In the floor of a vacuum cylinder a G3/8 port, 16.7 mm across, leads to the hoses. This part covers the port and keeps loose bits out of it, while air passes both ways at each lift. A piston comes down to 5 mm above the floor, and everything here, fastenings included, must stay under it. The floor is flat steel, 15 mm thick, and free for 60 mm round the port's axis on the sides where the part may be fixed. The air can be damp and oily. 80 a year are wanted.

With only 5 mm of height, a flat disc is the natural form. I make it 1 mm thick and 50 mm across.

Nineteen 2 mm holes lie in the middle: one at the centre, six at 3.2 mm radius and twelve at 6.4 mm. The outermost edge is at 7.4 mm, inside the port's 8.3 mm, so every hole opens straight into it. Together they pass 60 mm².

Two 4.5 mm holes, 18 mm either side of the centre, take M4 button-head screws. Plate and head together stand about 3.2 mm high, which leaves 1.8 mm under the piston.

Stainless 304 needs no coating that could clog the holes or flake into the hoses. The laser cuts outline and holes in one go, and tumbling takes off the burrs.

CAD program (build123d, mm):

```python
"""Strainer."""

from math import cos, radians, sin
from build123d import *

CLEAR = {2: 2.4, 3: 3.4, 4: 4.5, 5: 5.5, 6: 6.6, 8: 9, 10: 11}
STRAINER_D, STRAINER_T, STRAINER_SCREW = 50, 1, 18
STANDING = (Align.CENTER, Align.CENTER, Align.MIN)


def polar(radius, angles):
    return [(radius * cos(radians(a)), radius * sin(radians(a))) for a in angles]


def evenly(radius, count, start=0):
    return polar(radius, [start + 360 * k / count for k in range(count)])


def holes(spots, diameter, z, depth):
    """Holes along +z from the height z."""
    with Locations(*[(x, y, z) for x, y in spots]):
        Cylinder(diameter / 2, depth, align=STANDING, mode=Mode.SUBTRACT)


STRAINER_SCREWS = [(-STRAINER_SCREW, 0), (STRAINER_SCREW, 0)]
STRAINER_HOLES = [(0, 0), *evenly(3.2, 6), *evenly(6.4, 12)]

with BuildPart() as strainer:
    Cylinder(STRAINER_D / 2, STRAINER_T, align=STANDING)
    holes(STRAINER_HOLES, 2, 0, STRAINER_T)
    holes(STRAINER_SCREWS, CLEAR[4], 0, STRAINER_T)

result = strainer.part
```
